At 12,000 rpm this centrifuge rotor spins twelve 1.5 or 2 ml tubes at 45 degrees together with four straight strips of eight 0.2 ml tubes at 9 mm pitch, and gives the large tubes' tips at least 7,500 g. It drops by hand onto a hub cone that measures 21 mm at its foot and narrows by 20 degrees a side over 8 mm, and a 21.6 mm nut presses on it 9 mm above that foot with up to 170 N; it may reach 70 mm from the axis, and from 3 mm below the foot to 27 mm above. A full 2 ml tube weighs 3.5 g and is 10.8 mm thick under a 13 mm rim, with its tip 37 mm and its centre of mass about 19 mm below the rim. Samples may spill on the rotor, it is washed in mild detergent, and 4,000 are made a year.

Each full 2 ml tube pulls outward with about 260 N (0.0035 kg x 0.047 m x 1,257²), so I mould the rotor in glass-filled nylon. Four straight strips make its top square, 104 mm wide; rounded corners reach 68.2 mm from the axis. The skirt under it stands out 1.2 mm further on each side, so the rotor is 106.4 mm wide overall.

The twelve 11 mm holes have flat rim seats 34 mm from the axis, which puts the tips near 60 mm, or 9,660 g. A twelve-sided skirt backs each tube to about 20 mm below its seat, past its centre of mass, so the tube can't bend outward. Twelve gussets tie the skirt to the floor.

The bore matches the hub's cone and centres without play. The 4 mm floor joins the boss at its foot, so its pull doesn't open the top of the cone.

The 6.2 mm strip holes, through 4.2 mm ledges tilted 30 degrees, are drilled, because the rows point four ways. I estimate 29 MPa there; an overspeed test must confirm it.

The part in CadQuery (millimetres):

```python
"""Tube rotor."""

import math
import cadquery as cq

WALL = 2.5
DRAFT = 1
HUB_D = 21
CONE_ANGLE = 20
ROTOR_FLOOR, BOSS_R, BOSS_BORE, NUT_Z = 4, 11.9, 15, 9
TUBE_HOLES, TUBE_HOLE_D, TUBE_SEAT, LEAD_IN, DISH_R, DISH_H, DISH_T = 12, 11, (13.6, 0.6), 0.5, 26.5, 14, 4  # tube 1.5 and tube 2 holes, at 45 degrees
STRIP_HOLES, STRIP_HOLE_D, STRIP_MOUTH, STRIP_PITCH, STRIP_TILT, STRIP_FROM, LEDGE_T = 8, 6.2, 6.5, 9, 30, 41, 4.2  # tube 0.2 strips, pitch 9
SQUARE, SQUARE_CORNER, SQUARE_TOP = 104, 13, 25
CRADLE, CRADLE_Z = (5, 9), 2.5  # a twelve-sided skirt, so far outside the tubes' axes, bears them past their centres of mass
GUSSET_T, GUSSET_ROOT, GUSSET_R = 3, 4, 49  # gussets between the tubes tie the skirt to the floor
SHELF_Z = ROTOR_FLOOR + WALL + DISH_H
DISH_FOOT = DISH_R + DISH_H - SHELF_Z + DISH_T * math.sqrt(2)  # the floor pulls at the boss's foot, so that its top stays tight on the cone at speed
TUBE_AT = (DISH_R + DISH_H / 2, SHELF_Z - DISH_H / 2)
STRIP_AT = (STRIP_FROM + 4, SHELF_Z + 4 * math.tan(math.radians(STRIP_TILT)))


def lean(height, angle=DRAFT):
    return height * math.tan(math.radians(angle))


def turned(*points):
    """A profile of (radius, height) revolved about z."""
    return cq.Workplane("XZ").polyline(points).close().revolve(360, (0, 0, 0), (0, 1, 0))


def rotor_boss():
    """Its bore seats on the hub's cone at any angle, and the nut bears on its top."""
    mouth, bore = HUB_D / 2, BOSS_BORE / 2
    return turned((mouth, 0), (BOSS_R + 0.1, 0), (BOSS_R + 0.1, ROTOR_FLOOR - 1), (BOSS_R, NUT_Z - 0.3), (BOSS_R - 0.3, NUT_Z), (bore, NUT_Z), (bore, lean(mouth - bore, 90 - CONE_ANGLE)))


def ledge_room(depth=0):
    """The room above the tube rotor's four strip ledges, sunk by depth."""
    knee = STRIP_FROM + lean(depth, STRIP_TILT / 2)
    fall = lean(knee - DISH_R, 0.6)
    return (
        cq.Workplane("XY", origin=(0, 0, SHELF_Z - depth - fall))
        .rect(2 * DISH_R, 2 * DISH_R)
        .workplane(offset=fall)
        .rect(2 * knee, 2 * knee)
        .workplane(offset=lean(20, STRIP_TILT))
        .rect(2 * (knee + 20), 2 * (knee + 20))
        .loft(ruled=True)
    )


def dish(depth=0):
    """The room above the tube rotor's floor and cone, sunk by depth."""
    r, z, rise = DISH_FOOT - lean(DISH_T - depth, 22.5), DISH_T - depth, SHELF_Z - DISH_T
    return turned((0, z), (r, z), (r + rise, z + rise), (0, z + rise))


def cradle_radius(offset, z):
    return sum(TUBE_AT) + offset * math.sqrt(2) - z


def cradle(offset):
    """A pyramid whose twelve edges run beside the tubes, so far outside their axes."""
    top = SHELF_Z - 1
    return (
        cq.Workplane("XY", origin=(0, 0, CRADLE_Z))
        .polygon(TUBE_HOLES, 2 * cradle_radius(offset, CRADLE_Z))
        .workplane(offset=top - CRADLE_Z)
        .polygon(TUBE_HOLES, 2 * cradle_radius(offset, top))
        .loft(ruled=True)
        .rotate((0, 0, 0), (0, 0, 1), 180 / TUBE_HOLES)
    )


def cradle_pocket():
    """The room round one tube, between the skirt and two gussets."""
    half = math.radians(180 / TUBE_HOLES)
    plans = []
    for z in (0, SHELF_Z - 1):
        corner = cradle_radius(CRADLE[0], z)
        apex = (GUSSET_T / 2 + lean(z)) / math.sin(half)
        side = (corner - apex) * math.cos(half)  # the gussets meet the skirt squarely
        x, y = apex + side * math.cos(half), side * math.sin(half)
        plan = (
            cq.Sketch()
            .polygon([(apex, 0), (x, -y), (corner, 0), (x, y), (apex, 0)])
            .vertices("<Y or >Y")
            .fillet(GUSSET_ROOT)
            .reset()
        )
        plans.append(plan.moved(cq.Location((0, 0, z))))
    return cq.Workplane("XY").placeSketch(*plans).loft(ruled=True)


def tube_seats():
    """The flat seats of the tubes' rims."""
    return [
        cq.Location((0, 0, 0), (0, 0, 1), (i + 0.5) * 360 / TUBE_HOLES)
        * cq.Location((TUBE_AT[0], 0, TUBE_AT[1]), (0, 1, 0), -45)
        * cq.Location((0, 0, -TUBE_SEAT[1]))
        for i in range(TUBE_HOLES)
    ]


def strip_places():
    """The mouths of the four rows."""
    row = [cq.Location((STRIP_AT[0], (i - (STRIP_HOLES - 1) / 2) * STRIP_PITCH, STRIP_AT[1]), (0, 1, 0), -STRIP_TILT) for i in range(STRIP_HOLES)]
    return [cq.Location((0, 0, 0), (0, 0, 1), side * 90) * mouth for side in range(4) for mouth in row]


def tube_rotor_moulding():
    seat, r = TUBE_SEAT[0], TUBE_HOLE_D / 2
    pockets = cq.Workplane("XY").polarArray(0, 180 / TUBE_HOLES, 360, TUBE_HOLES).eachpoint(cradle_pocket())
    skirt = (
        cradle(CRADLE[1])
        .faces("<Z")
        .edges()
        .chamfer(3)
        .union(turned((0, 0), (DISH_FOOT, 0), (GUSSET_R, CRADLE_Z), (0, CRADLE_Z)))
        .cut(pockets)
    )
    tube = turned((0, -DISH_R), (r, -DISH_R), (r, -LEAD_IN), (r + LEAD_IN / 2, 0), (seat / 2, 0), (seat / 2 + 1.7, 1.6), (0, 1.6))
    tubes = cq.Workplane("XY").pushPoints(tube_seats()).eachpoint(tube)
    return (
        cq.Workplane("XY")
        .rect(SQUARE, SQUARE)
        .extrude(SQUARE_TOP)
        .edges("|Z")
        .fillet(SQUARE_CORNER)
        .intersect(ledge_room(LEDGE_T))
        .union(skirt)
        .union(dish(DISH_T))
        .cut(dish())
        .cut(ledge_room())
        .cut(cq.Workplane("XY").circle(BOSS_R - 1).extrude(SQUARE_TOP, both=True))
        .cut(tubes)
        .union(rotor_boss())
    )


result = (
    tube_rotor_moulding()
    .pushPoints(strip_places())
    .cskHole(STRIP_HOLE_D, STRIP_MOUTH, 90, LEDGE_T + 1)
)
```
